This part holds the brake caliper and the wheel-speed sensor at a front wheel of a light delivery vehicle. Its datum is the wheel's axis and the outer face of the steering knuckle's web, which is 70 mm wide. A 40 mm steel spindle comes through the web on that axis. The wheel's hub turns round it from 9 mm outboard of the web, 74 mm across with a 60 mm bore. The caliper's lugs seat 8 mm outboard of the web, with M10 threads 52 mm above the axis and 50 mm to either side; their bolts come from inboard. An M8 threaded sensor points outboard at axis height, 50 mm to one side. Full braking is 635 Nm, taken at the pads 92 mm above the axis. Expect heat, water and salt. 1,000 a year.

The caliper seats 8 mm from the web, so a flat 8 mm plate does the job without spacers. It is laser cut from S235, slips over the spindle with a 40.3 mm hole, and is welded to spindle and knuckle. The hub turns 1 mm from the plate, which must therefore stay flat in welding. A 5 mm weld round the spindle is 50 mm across and lies within the hub's 60 mm bore. Bare S235 would rust in water and salt, so plate and knuckle get a heat-resistant paint after welding, with the spindle, the sensor's thread and the bolted faces masked.

Full braking pushes with 635 Nm / 92 mm = 6.9 kN. Each bolt takes half of that sideways. The 40 mm of height between pads and bolts adds 2.8 kN up or down, so the sum is 4.4 kN. On a 10 mm bolt in 8 mm plate this is 55 MPa of bearing pressure. The bolt holes are 10.5 mm, with 12 mm from centre to edge.

The holes sit outside the knuckle's 70 mm web, which leaves the bolt heads free. The sensor screws straight into an M8 thread in the plate until its hexagon seats, which sets its gap. The outline narrows below the spindle, where nothing is mounted.

CAD program (OpenSCAD, mm):

```openscad
// Front caliper bracket.

$fn = 96;

THICK = 8;
CALIPER_BOLTS = [[-50, 52], [50, 52]];
SENSOR_R = 50;
COLLAR_D = 40;

eps = 0.01;

// Holes through the plate, at (x, y).
module drill(diameter, places) {
    for (p = places)
        translate([p.x, p.y, -eps])
            cylinder(d = diameter, h = THICK + 2 * eps);
}

function xy(p) = [p.x, p.y];
function unit(v) = v / norm(v);

// Centre of the arc of radius r that rounds corner p between its neighbours a and b.
function arc_centre(a, p, b, r) =
    let (u = unit(a - p), v = unit(b - p))
    p + (u + v) * r / abs(cross(u, v));

// A convex outline through (u, v, corner radius).
module rounded_outline(points) {
    n = len(points);
    hull()
        for (i = [0 : n - 1])
            translate(arc_centre(xy(points[(i + n - 1) % n]), xy(points[i]),
                                 xy(points[(i + 1) % n]), points[i].z))
                circle(r = points[i].z);
}

function both_sides(points) = concat(
    points,
    [for (i = [len(points) - 1 : -1 : 0]) [-points[i].x, points[i].y, points[i].z]]
);

module caliper_bracket(bore) {
    x = CALIPER_BOLTS[1].x;
    y = CALIPER_BOLTS[1].y;
    difference() {
        linear_extrude(height = THICK)
            rounded_outline(both_sides([
                [28, -bore / 2 - 10, 15],
                [x + 12, -12, 12],
                [x + 12, y + 12, 11]
            ]));
        drill(bore + 0.3, [[0, 0]]);
        drill(10.5, CALIPER_BOLTS);
        drill(8, [[SENSOR_R, 0]]);  // M8
    }
}

caliper_bracket(COLLAR_D);
```
